The thrust bearings of a lift screw sit in a blind-ended seat, and their outer rings must be clamped there for good. Depths run from the wall face in front of the seat.
- The wall has an M32 x 1 thread, full for 4.5 mm, then a plain 32 mm relief down to a step at 6.5 mm. The bearing's face lies at 6 mm.
- Outer ring: 28 mm outside, 23.2 mm inside, edges chamfered 0.3 mm.
- The inner ring and a 17 mm sleeve turn in the middle at 1,000 rpm and must stay free.
- A motor winding, fitted later, ends 2 mm outside the wall face.
- It is tightened from that side, down a 61 mm bore.
- Thrust on it: 565 N.
- Dry air up to 40 °C; 200 a year.

This is a threaded ring, turned from free-cutting steel 11SMnPb30 because most of the work is thread and bore, then blackened. At 6 mm long it ends flush with the wall when it meets the bearing, so the winding keeps its 2 mm.

The 24 mm bore leaves 3.5 mm round the turning sleeve. After a 0.5 mm chamfer the front face bears from 25 mm out to the bearing's own chamfer at 27.4 mm. That is 99 mm², or 5.7 MPa at 565 N, and it touches the outer ring only.

Nothing may stand out from the wall, so the spanner gets four slots across the rear face, 4 mm wide and 1.5 mm deep. They can be reached straight down the bore.

Nothing in the ring's shape keeps it from working loose, and once the motor's rotor is in, no spanner gets to it. So it goes in with medium threadlocker, after both threads are degreased. The threadlocker is put on the ring's thread only, since any in the wall's thread would be pushed ahead into the bearing.

The part in FreeCAD (millimetres):

```python
"""Race ring."""

import FreeCAD as App
import Part
from FreeCAD import Vector

EDGE = 0.5  # lead-in and edge chamfer
RING_M = 32  # goes in with medium threadlocker
RING_L = 6
LIP_D = 24
RING_SLOT_W, RING_SLOT_DEPTH = 4, 1.5


def half_section(outside, bore, length, edge):
    """The face to revolve about z for a plain ring with its four edges chamfered."""
    ro, ri = outside / 2, bore / 2
    points = [
        (ri + edge, 0), (ro - edge, 0),
        (ro, edge), (ro, length - edge),
        (ro - edge, length), (ri + edge, length),
        (ri, length - edge), (ri, edge),
    ]
    points.append(points[0])
    return Part.Face(Part.makePolygon([Vector(r, 0, z) for r, z in points]))


ring = half_section(RING_M, LIP_D, RING_L, EDGE).revolve(Vector(0, 0, 0), Vector(0, 0, 1), 360)

# slots for the pin spanner
slot_l = RING_M + 2  # runs out past the rim
slot_x = Part.makeBox(slot_l, RING_SLOT_W, RING_SLOT_DEPTH, Vector(-slot_l / 2, -RING_SLOT_W / 2, 0))
slot_y = Part.makeBox(RING_SLOT_W, slot_l, RING_SLOT_DEPTH, Vector(-RING_SLOT_W / 2, -slot_l / 2, 0))
ring = ring.cut(slot_x).cut(slot_y).removeSplitter()

result = ring
Part.show(result)
```
